This part closes the bottom of a gearbox under an upright shaft and sets the preload of the shaft's taper bearings. Measured up from the base, its surrounding carrier is threaded M70 x 1.5 from 0.3 to 9.3 and bored 62 mm from 11.95 upward. The bearing's outer ring, 62 mm across, has its back at 28; the turning shaft ends at 29. Nothing may reach below the base. The ring presses down with 5.1 kN plus preload. Four 4 mm drain holes open in the carrier's bore at 26, and oil from the bearing must reach them but not leak out below. A soft-tipped M5 screw at height 5 locks the thread from the side. We make 600 a year.

A solid threaded plug does everything in one piece. Set with its face at 1.3, it has 8 mm of M70 x 1.5 engaged; 5.1 kN gives about 6 MPa of shear there. The fine pitch lets preload be set closely, with a pin spanner in four 4 mm holes.

Only a rim, 60 outside and 54 inside, touches the bearing ring. Its area is about 490 mm², so 5.1 kN presses with 10 MPa. Inside it a 4 mm deep pocket keeps 5 mm clear of the shaft's end and collects oil. Two notches, 8 mm wide, let the oil out through the rim; the 1 mm gap round the rim then leads it to the drain holes.

Below that the body is 61.9 mm, with an O-ring groove 1.6 deep for 2 mm cord, which seals the bore above the thread.

C45 bar is turned, nose and thread together, so that the rim is square to the thread and loads the ring evenly.

The model, in OpenSCAD:

```openscad
// Blind cap. Screwed up against the lower cup, it preloads both output bearings; old oil leaves by the notches in its rim.

$fn = 96;
eps = 0.01;

EDGE = 1;
BREAK = 0.5;
NOSE_PLAY = 0.1;
FLOOR = 24;
SMALL_OD = 62;  // 30206
GLAND_W = 2.65;
GLAND_DEPTH = 1.6;
CUP_SHOULDER = 54;
RETAINER_D = 70;
PIN_D = 4;
PIN_CIRCLE = 53;
PINS = 4;
RETAINER_THREAD = 9;
PIN_DEPTH = 6;
LOWER_CUP_Z = 28;
SUNK = 0.3;
CAP_FACE = SUNK + 1;
CAP_RIM = 60;
CAP_NOTCH = 8;
CAP_GLAND_Z = 17;
CAP_OUT = [
    [CAP_RIM, LOWER_CUP_Z],
    [CAP_RIM, FLOOR],
    [SMALL_OD - NOSE_PLAY, FLOOR - EDGE],
    [SMALL_OD - NOSE_PLAY, CAP_FACE + RETAINER_THREAD],
    [RETAINER_D - 2 * EDGE, CAP_FACE + RETAINER_THREAD],
    [RETAINER_D, CAP_FACE + RETAINER_THREAD - EDGE],
    [RETAINER_D, CAP_FACE + BREAK],
    [RETAINER_D - 2 * BREAK, CAP_FACE]
];

// The half section of a turned piece, from rows of diameter and height.
module half_section(rows) {
    polygon([for (row = rows) [row[0] / 2, row[1]]]);
}

// The section of a groove in diameter d from z upward.
module groove(d, z, depth = GLAND_DEPTH, width = GLAND_W) {
    translate([d / 2 - depth, z])
        square([depth + BREAK / 2, width]);
}

difference() {
    rotate_extrude()
        difference() {
            half_section(concat([[0, LOWER_CUP_Z]], CAP_OUT, [[0, CAP_FACE]]));
            groove(SMALL_OD, CAP_GLAND_Z);
        }

    translate([0, 0, FLOOR])
        linear_extrude(LOWER_CUP_Z - FLOOR + eps) {
            circle(d = CUP_SHOULDER);
            square([RETAINER_D, CAP_NOTCH], center = true);
        }

    for (i = [0 : PINS - 1])
        rotate([0, 0, i * 360 / PINS])
            translate([PIN_CIRCLE / 2, 0, CAP_FACE - eps])
                cylinder(d = PIN_D, h = PIN_DEPTH + eps);
}
```
